One rail is needed for the frame of a cooking grate: the one near its lower edge, where fat runs off. Distances are from the grate's middle line, along its slope.

The rail joins two end members, 25 mm high, whose inner faces are 830 mm apart. Loose V channels lie across it, their keels level with the end members' top. They must overhang it into a fat trough, so its outer face may be at most 218 mm out. On the inside, the edge of a lift-out panel hangs at 198.5 mm and needs play.

At worst all the food lies along this edge: 275 N with the channels, spread over the length. The frame can reach 450 °C, and is welded and washed. 300 a year.

Stainless 304 box tube of 15 x 25 x 1.5 mm is as high as the end members, so top and bottom come flush. With its centre 208 mm out, it leaves 2 mm of play to the panel and stays within the 218 mm.

The load gives 275 N x 830 / 8 = 28.5 Nm. That is about 45 MPa in the tube, with a sag of a little over 1 mm, which is safe for 304 even at 450 °C.

The ends are sawn square at 830 mm and butt against the end members. Welding would seal the tube, and air or water shut inside would build up pressure over the fire. So a 3 mm vent is drilled at mid-length, on the underside where fat and rain don't run in. Passivation follows the welding.

The model, in FreeCAD:

```python
"""Low rail, drawn about its own centre, which lies 208 mm out from the grate's middle line.

z runs along the rail, and -y is its underside.
"""

import FreeCAD as App
import Part
from FreeCAD import Vector

PLATE = 3
PORTAL_L = 976
POST_D = 30
GUIDE_D = 20
POST_Y = (PORTAL_L - POST_D) / 2
GUIDE_Y = POST_Y - (POST_D + GUIDE_D) / 2
RAIL_W, RAIL_H, RAIL_WALL, RAIL_R = 15, 25, 1.5, 2
RAIL_VENT_D = 3
HEAT_PLAY = 5
SLIDER_Y = GUIDE_Y - GUIDE_D / 2 - HEAT_PLAY - PLATE
GRATE_L = 2 * SLIDER_Y


def rounded_bar(w, h, r, length):
    """Bar along z, centred, with its long edges rounded."""
    bar = Part.makeBox(w, h, length, Vector(-w / 2, -h / 2, -length / 2))
    long_edges = [e for e in bar.Edges if e.BoundBox.ZLength > length / 2]
    return bar.makeFillet(r, long_edges)


def box_tube(w, h, wall, r, length):
    """Tube along z, centred."""
    bore = rounded_bar(w - 2 * wall, h - 2 * wall, r - wall, length)
    return rounded_bar(w, h, r, length).cut(bore)


def rail(length):
    return box_tube(RAIL_W, RAIL_H, RAIL_WALL, RAIL_R, length)


length = GRATE_L - 2 * RAIL_W

vent = Part.makeCylinder(
    RAIL_VENT_D / 2, RAIL_WALL, Vector(0, -RAIL_H / 2, 0), Vector(0, 1, 0)
)

result = rail(length).cut(vent)
Part.show(result)
```
